- Carries the fixed tip of a 50 A DC switch, joins it to a coil and leads the arc over a stack of splitter plates.
- Datum: centre of the tip's back face. y points away from the moving contact, z up, x sideways, all in mm.
- Tip: 4 x 4 x 1, brazed to the face at y = 0. The moving contact presses on it with about 12 N.
- Coil leg: 2.8 round wire, its axis at x = -5.1, y = 2.6, coming from above and ending at z = -0.5. It is welded on.
- A steel yoke begins above z = 4.6.
- Splitter plates: 13.2 wide, y = 7 to 23, top face at z = -4.4. The arc should jump a gap of about 1 to reach them.
- Case rib over the plates: underside at z = -2.15.
- Case width inside: 15.
- Quantity: 1,000,000 a year.

The tip's seat, the coil joint and the arc horn can all come from one strip of 1.2 mm copper, so there is no joint between seat and horn. The strip is trimmed and formed on a multi-slide.

The upright part is 12 mm wide over 7.3 mm of height. That width puts metal behind the coil leg at x = -5.1, with 4.8 mm of length to weld. It ends 0.3 mm below the yoke.

Below the tip the strip narrows to 6 mm, turns back up in a round bend and runs level over the plates. The arc can slide down from the tip and round the bend without meeting a sharp edge. The bends have a 1.2 mm inside radius, equal to the thickness.

The level horn fits under the rib and passes 1.0 mm above the top plate. It ends at y = 22.5, close to the far end of the plates.

The model, in build123d:

```python
"""Fixed contact.

The solid's origin is the middle of the strip's top end, at x = 0, y = 0.6, z = 4.3 from the centre of the tip's back face.
The points in FIXED are (y, z) from another zero: take off (1, 28) to count from the tip's back face.
"""

from math import atan2, cos, degrees, radians, sin
from build123d import *

COPPER_T = 1.2
FIXED = [(1.6, 32.3), (1.6, 19), (7.2, 25.2), (23.5, 25.2)]
HORN_W = 6
WING_W = 12
FIXED_WING = 7.3


def at_angle(radius, angle, about=(0, 0)):
    return about[0] + radius * cos(radians(angle)), about[1] + radius * sin(radians(angle))


def bearing(point, start=(0, 0)):
    return degrees(atan2(point[1] - start[1], point[0] - start[0]))


def strip(path, thickness, width, radius):
    """Bent strip along a centre line, which starts at the origin."""
    with BuildLine(Plane.YZ, mode=Mode.PRIVATE) as centre:
        FilletPolyline([(y - path[0][0], z - path[0][1]) for y, z in path], radius=radius + thickness / 2)
    with BuildSketch(Plane((0, 0, 0), (1, 0, 0), (0, *at_angle(1, bearing(path[1], path[0])))), mode=Mode.PRIVATE) as section:
        Rectangle(width, thickness)
    sweep(section.sketch, centre.wire())


with BuildPart() as contact:
    strip(FIXED, COPPER_T, HORN_W, COPPER_T)
    Box(WING_W, COPPER_T, FIXED_WING, align=(Align.CENTER, Align.CENTER, Align.MAX))

result = contact.part
```
